This is the visible cover over the electronics of a palm-sized quadcopter. Heights are from the floor, positions from the middle of the rotors, nose to -y, in mm.

- It stands on a flat deck at z = 19.5, whose edge measures 31.3 x 60.7 with bowed sides.
- A locating lip, 1.2 high, stands 0.9 inside that edge at the nose and the rear corners.
- The deck is 0.9 thick, with four slots 1.7 x 2 that run from x = ±12.0 to ±13.7, at y = -20 and 21.
- Aerial wires beneath reach z = 30.8 at (9, -14) and 30.2 at (8, 18).
- The craft may be 40 high in all.
- Users grip the craft by this cover's flanks, which must not release it. A service hand must get it off with a fingernail, many times.
- Radio at 2.4 GHz has to pass through.
- 100,000 a year are needed.

A cover that is gripped by its flanks must not let go when squeezed. So the four hooks have their barbs facing inward, and a squeeze only seats them deeper. Each barb stands 0.55 mm out and its catch slopes at 45°, so a nail can lift it. Two notches in the rim, 4 mm long and 0.8 mm high beside the rear hooks, give the nail its place.

Polypropylene flexes many times without cracking and lets radio through. It is injection moulded, with two slides for the catches.

The wall is 0.7 mm, which leaves 0.2 mm of play round the foot of the deck's lip. The lip is upright and the wall leans in, so at the lip's top the play narrows, to 0.07 mm at the nose. A rib over each hook runs up to the roof and carries the hook's load into the flank. The sides lean in by 2.5° for release, then slope back at both ends to a roof arched both ways, which stiffens the thin wall. The crest at 34.7 mm clears the aerials and stays below 40.

The model, in build123d:

```python
"""Canopy. The barbs face inward, so that a grip on the flanks only seats them deeper. Their catches slope at 45 degrees: a nail in a notch lifts each out with about 6 N."""

from functools import cache
from math import radians, sqrt, tan
from build123d import *

LOW = (Align.CENTER, Align.CENTER, Align.MIN)
SIDES = (1, -1)
DRAFT = 0.6  # of the ribs
INSIDE_R = 0.4
WALL = 0.9
DECK = 19.5
NOSE, TAIL, HALF = -30, 31, 15.8
MIDDLE = (NOSE + TAIL) / 2
SIDE_BULGE = 1.9
END_BULGE = 1.8
CORNER_R = 4.5
CANOPY_INSET, CANOPY_DRAFT, CANOPY_EDGE_R = 0.15, 2.5, 0.7
CANOPY_WALL = 0.7
BROW, BROW_ANGLE, CREST, ARCH_R, CROWN_R = 24.5, 28, 34.7, 72, 62
HOOK_X, HOOK_YS, HOOK_W, HOOK_T, HOOK_BARB, HOOK_RAMP = 12.1, (-20, 21), 1.1, 1, 0.55, 1.6
HOOK_PLAY = 0.1
HOOK_CATCH = DECK - WALL + HOOK_PLAY / 2
PRY_Y, PRY_L, PRY_H = 17.5, 4, 0.8  # nail notches in the rim, beside the rear hooks


def lean(height, angle=DRAFT):
    return height * tan(radians(angle))


def both(x, y):
    return [(side * x, y) for side in SIDES]


def body_plan(z, inset=0, ends=0):
    """The canopy's outline: four arcs with round corners."""
    half, front, back = HALF - inset, NOSE + inset + ends, TAIL - inset - ends
    x, fore, aft = half - SIDE_BULGE, front + END_BULGE, back - END_BULGE
    with BuildSketch(Plane.XY.offset(z)) as plan:
        with BuildLine():
            ThreePointArc((-x, fore), (0, front), (x, fore))
            ThreePointArc((x, fore), (half, MIDDLE), (x, aft))
            ThreePointArc((x, aft), (0, back), (-x, aft))
            ThreePointArc((-x, aft), (-half, MIDDLE), (-x, fore))
        make_face()
        fillet(plan.vertices(), CORNER_R - inset)
    return plan.sketch


@cache
def canopy_form(inset=0):
    """The canopy as a solid: upright to the brow, bevelled at both ends, under a roof that is arched both ways."""
    brow, top, crest = BROW - lean(inset, BROW_ANGLE / 2), CREST + 1, CREST - inset
    tiers = [(DECK, 0), (brow, 0.3), (top, 0.3 + lean(top - brow, BROW_ANGLE))]
    span = HALF + 2
    eaves = crest - CROWN_R + sqrt(CROWN_R**2 - span**2)
    arch = Axis((0, MIDDLE, CREST - ARCH_R), (1, 0, 0))
    with BuildSketch(Plane.XZ.offset(-MIDDLE)) as sky:
        with BuildLine():
            ThreePointArc((-span, eaves), (0, crest), (span, eaves))
            Polyline((span, eaves), (span, top + 15), (-span, top + 15), (-span, eaves))
        make_face()
    with BuildPart() as form:
        loft([body_plan(z, CANOPY_INSET + inset + lean(z - DECK, CANOPY_DRAFT), ends) for z, ends in tiers], ruled=True)
        revolve(sky.sketch.rotate(arch, -40), arch, 80, mode=Mode.SUBTRACT)
        fillet(form.faces().sort_by(Axis.Z)[-1].edges(), max(CANOPY_EDGE_R - inset, INSIDE_R))
    return form.part


def pry_notches():
    with BuildPart() as notches:
        with Locations(*[(*at, DECK) for at in both(HALF - 1, PRY_Y)]):
            Box(2.4, PRY_L, PRY_H, align=LOW)
    return notches.part


barb, back, crest = HOOK_X - HOOK_BARB, HOOK_X + HOOK_T, HOOK_CATCH - HOOK_BARB
tip = crest - HOOK_RAMP
with BuildPart() as ribs:
    with BuildSketch(Plane.XY.offset(DECK)):
        with Locations(*[at for y in HOOK_YS for at in both((barb + HALF) / 2, y)]):
            Rectangle(HALF - barb, HOOK_W)
    extrude(amount=CREST - DECK, taper=-DRAFT)
    add(canopy_form(CANOPY_WALL / 2), mode=Mode.INTERSECT)
with BuildPart() as hooks:
    for y in HOOK_YS:
        with BuildSketch(Plane.XZ.offset(-y)):
            Polygon((HOOK_X + 0.2, tip), (back, tip), (back, DECK), (HOOK_X, DECK), (HOOK_X, HOOK_CATCH), (barb, crest), (barb, crest - 0.3), align=None)
        extrude(amount=HOOK_W / 2, both=True)
    mirror(about=Plane.YZ)
with BuildPart() as canopy:
    add(canopy_form())
    add(canopy_form(CANOPY_WALL), mode=Mode.SUBTRACT)
    add(ribs.part)
    add(hooks.part)
    add(pry_notches(), mode=Mode.SUBTRACT)

result = canopy.part
```
